The outermost 378 mm of a small aircraft's wing is a separate panel that slides on and comes off after a knock. One member has to carry it: with the winglet at its end, air load at 3.8 g is about 215 N, acting 200 mm outboard of the joint. On the wing's side it is bonded in two plywood ribs, one at the joint and one centred 210 mm inboard; on the panel's side it slides through ribs at the joint and 347 mm outboard, all with 14.2 mm holes. An upright M4 screw, 310 mm outboard, must lock the panel: it goes up through the member into the thread of an aluminium lug, which is bonded in the panel and slides on with it, with a 14.1 mm bore. Each aircraft has two, so 80 a year.

Bending is worst at the joint: 215 N × 200 mm = 43 N m. A 14 mm tube with a 2 mm wall has a section modulus of 199 mm³, so it works at 216 MPa. That is well within 7075-T6, and the tube fills the ribs' holes with 0.1 mm to spare all round, and the lug's bore with 0.05 mm.

It is sawn from stock tube to 570 mm. It reaches 220 mm inboard, through both wing ribs, and 350 mm outboard, through the panel's last rib.

The only machining is one 4.2 mm cross hole through both walls, 530 mm from the inner end. The screw passes through it and pins the panel. There, close to the outer rib, little bending is left, so the hole doesn't weaken the tube where it matters.

CAD program (build123d, mm):

```python
"""Tip tube. Bonded in the wing; the tip slides onto it, and the tip's screw pins it.

z runs outboard from the tube's inner end, so that the joint lies at z = 220; y is up.
TIP_X, OUTER_RIB_X and TIP_LOCK_X are measured along the wing from the aircraft's middle, where the joint lies at 2350.
"""

from build123d import *

TIP_X = 2728
WINGLET_PLUG = 28
OUTER_RIB_X = (1790, 2140)
TIP_TUBE = (243, 7, 14)
TIP_TUBE_WALL = 2
TIP_LOCK_D = 4.2
TIP_LOCK_X = 2660  # near the tube's free end, where it is hardly bent


def rod(d, start, way, length):
    return Solid.make_cylinder(d / 2, length, Plane(start, z_dir=way))


TIP_TUBE_X = (OUTER_RIB_X[1] - 10, TIP_X - WINGLET_PLUG)


def rounded(points, radius):
    """A face through corners, all rounded."""
    face = Face(Wire.make_polygon([(*p, 0) for p in points]))
    return face.fillet_2d(radius, face.vertices()) if radius else face


def turned(*profile):
    """A round piece about z, from the corners (diameter, z) of its section."""
    with BuildPart() as part:
        with BuildSketch(Plane.XZ):
            add(rounded([(d / 2, z) for d, z in profile], 0))
        revolve(axis=Axis.Z)
    return part.part


def ring(bore, outside, height):
    return turned((bore, 0), (outside, 0), (outside, height), (bore, height))


def tube(d, wall, length):
    return ring(d - 2 * wall, d, length)


with BuildPart() as part:
    add(tube(TIP_TUBE[2], TIP_TUBE_WALL, TIP_TUBE_X[1] - TIP_TUBE_X[0]))
    add(rod(TIP_LOCK_D, (0, -TIP_TUBE[2], TIP_LOCK_X - TIP_TUBE_X[0]), (0, 1, 0), 2 * TIP_TUBE[2]), mode=Mode.SUBTRACT)

result = part.part
```
